- A removable panel that closes the long side of a mobile robot's base and hides its wheels; 100 a year.
- Datum: middle of the panel, top of the chassis floor on which it stands.
- Above: a lid, its underside 182 mm over the floor.
- Left and right: the end skirts' edges, at ±347.3 mm. The seams should look even.
- Two snap-in latches at ±142 mm, 68 mm up. Each body is 23 × 36 mm, and its barbs grip 2 mm behind the panel's face.
- Behind: at each latch a steel bracket, 50 mm wide and 114 mm high, touches the panel, and the latch's pawl grips it. The edge of the chassis' top plate lies 0.5 mm behind the panel, from 174 mm up.
- A rubber safety edge is bonded along the foot of the outside, up to 14 mm above the floor. Its 2.5 mm lead goes inside at +200 mm, 8 mm up.
- It gets kicked and bumped by trolleys, and one person takes it off for service.

This is a flat cover that has to shrug off kicks, so I make it from 2 mm DC01 steel. It is three times as stiff as aluminium of that thickness, and at 2 kg one person still lifts it easily. The latches' barbs also ask for 2 mm.

The blank is 693.4 × 181 mm, which leaves 0.6 mm at each end seam. It needs no folds: floor, lid and latches hold it in place, and the latches' brackets and the top plate's edge back it against kicks. All openings come from the same laser cut. The two latch windows are 23.4 × 36.4 mm, 0.2 mm clear all round, and a 6 mm hole passes the lead where the rubber edge hides it.

The space under the lid is 182 mm high, and the powder coats on panel, floor and lid take about 0.3 mm of it. A panel of the full height would jam, so this one is 1 mm lower, which leaves about 0.7 mm under the lid once all is coated. The coat, about 0.08 mm a face, would also use up most of a 0.1 mm clearance round the latches, so their windows have 0.2 mm, of which about 0.12 mm is left.

The model, in build123d:

```python
"""Side skirt, drawn flat: x runs along the base, y up from the ground, with the top of the chassis floor at y = 36, and z outward from the inner face."""

from functools import cache
from build123d import *

SIDES = (1, -1)
SKIN = 2
SEAM_X, SEAM_GAP = 347, 0.6
BASE_TOP = 220
LID_GAP, LATCH_PLAY = 1, 0.4  # under the lid, and across a latch's window: both leave room for the powder coat
LATCH_X = 142
LATCH_Z = 104
LATCH_BODY = (23, 36, 5)
FLOOR_Z, PLATE_T = 28, 8
FLOOR_TOP = FLOOR_Z + PLATE_T
BUMPER_LEAD_X = 200


def cut_holes(points, d):
    """Plain holes in a sketch."""
    with Locations(*points):
        Circle(d / 2, mode=Mode.SUBTRACT)


def cut_window(point, w, h, r=2):
    with Locations(point):
        RectangleRounded(w, h, r, mode=Mode.SUBTRACT)


BUMPER_LEAD_Z = FLOOR_TOP + 8
PANEL_L = 2 * SEAM_X - SEAM_GAP


@cache
def make_side_skirt():
    with BuildPart() as skirt:
        with BuildSketch():
            with Locations((0, FLOOR_TOP)):
                Rectangle(PANEL_L, BASE_TOP - SKIN - LID_GAP - FLOOR_TOP, align=(Align.CENTER, Align.MIN))
            for side in SIDES:
                cut_window((side * LATCH_X, LATCH_Z), LATCH_BODY[0] + LATCH_PLAY, LATCH_BODY[1] + LATCH_PLAY, 0.5)
            cut_holes([(BUMPER_LEAD_X, BUMPER_LEAD_Z)], 6)
        extrude(amount=SKIN)
    return skirt.part


result = make_side_skirt()
```
